The single rear wheel of a robotic lawn mower trails and swivels. This piece carries it.

- Datum: the swivel axis at ground level; x trails.
- Two bronze bushes, 8 mm bore, with outer faces at z = 97 and 140. A 1.6 mm washer takes the load under the lower one.
- The stem must drop 10 mm when the tail is lifted, and no further.
- A sensor arm, 4.5 mm thick, rides on the stem just below the washer and drops with it, but doesn't turn.
- Wheel: axle at x = 25, z = 32; 64 mm diameter, 46 mm wide; hub 28 mm long, bore 8.3 mm. It needs a washer and 0.3 mm of play at each end, and must come off for cleaning.
- The chassis floor, with its underside at z = 75, starts 26 mm ahead of the swivel axis. The stem must turn full circle under it.
- Load: 17 N at rest, 170 N when put down hard.
- Mud and wet grass.
- 60,000 a year.

One 8 mm rod can be pivot, fork leg and axle, so the piece is bent from bright stainless 304 with no welds.

From the pivot the rod turns level at z = 70, which leaves 2 mm over the wheel and 1 mm under the chassis floor. It runs to y = 30, 3 mm clear of the wheel's side, then goes down and back under as the axle. The three bends have a 10 mm centreline radius. That stretches the outside by 4/10 = 40%, so the rod must be soft, and the bend is still to be proved.

Cross holes take 3 mm pins. One bears on the washer, one holds the sensor arm from below, and one at z = 151.5 stops the drop at 10 mm. The fourth locates the wheel, with an M8 thread for a nut on the free end.

The weakest place is the hole below the bush: 170 N x 25 mm on about 25 mm³ is 170 MPa, just under the yield of soft 304.

The model, in build123d:

```python
"""Swivel stem."""

import math
from build123d import *

RIM_Z = 138
BUSH = (12, 16, 6, 2)  # a collar bush for an 8 mm rod: outside, collar, seat's length, collar's thickness
TRAIL = 25
CASTOR_R = 32
CASTOR_HUB = 14
STEM_D, STEM_BEND, STEM_SIDE, STEM_KNEE, STEM_TOP, AXLE_END = 8, 10, 30, 70, 156, -27
SWIVEL_BOSS, STEM_PIN = (99, RIM_Z), (3, 16, 0.6)
WASHER, HUB_PLAY = 1.6, 0.3
STEM_PIN_Z, AXLE_PIN_Y = SWIVEL_BOSS[0] - BUSH[3] - WASHER - STEM_PIN[0] / 2, CASTOR_HUB + HUB_PLAY + WASHER + STEM_PIN[0] / 2
CASTOR_DROP = 10
ARM_THICK = 4.5
ARM_TOP = STEM_PIN_Z - STEM_PIN[0] / 2 - HUB_PLAY
ARM_PIN_Z, TOP_PIN_Z = ARM_TOP - ARM_THICK - STEM_PIN[0] / 2, SWIVEL_BOSS[1] + BUSH[3] + CASTOR_DROP + STEM_PIN[0] / 2


def rod(d, z0, z1, at=(0, 0)):
    return Solid.make_cylinder(d / 2, abs(z1 - z0), Plane((*at, min(z0, z1))))


def sideways(shape, x=0.0, z=0.0, side=1):
    """A shape drawn along z, laid along +y or -y through x, z."""
    return Location((x, 0, z), (-90 * side, 0, 0)) * shape


def stem_corners():
    return [(0, 0, STEM_TOP), (0, 0, STEM_KNEE), (TRAIL, STEM_SIDE, STEM_KNEE), (TRAIL, STEM_SIDE, CASTOR_R), (TRAIL, AXLE_END, CASTOR_R)]


def stem_pins():
    """Places of the cross pins: under the swivel's bush, under the drop arm, at the top, and beside the wheel's hub."""
    across = Rot(Z=math.degrees(math.atan2(STEM_SIDE, TRAIL)))
    return [*[across * sideways(Location(), 0, z) for z in (STEM_PIN_Z, ARM_PIN_Z, TOP_PIN_Z)], Location((TRAIL, AXLE_PIN_Y, CASTOR_R), (0, 90, 0))]


with BuildPart() as stem:
    with BuildLine() as path:
        FilletPolyline(*stem_corners(), radius=STEM_BEND)
    with BuildSketch(Plane.XY.offset(STEM_TOP)):
        Circle(STEM_D / 2)
    sweep(path=path.line)
    add([place * rod(STEM_PIN[0], -5, 5) for place in stem_pins()], mode=Mode.SUBTRACT)

result = stem.part
```
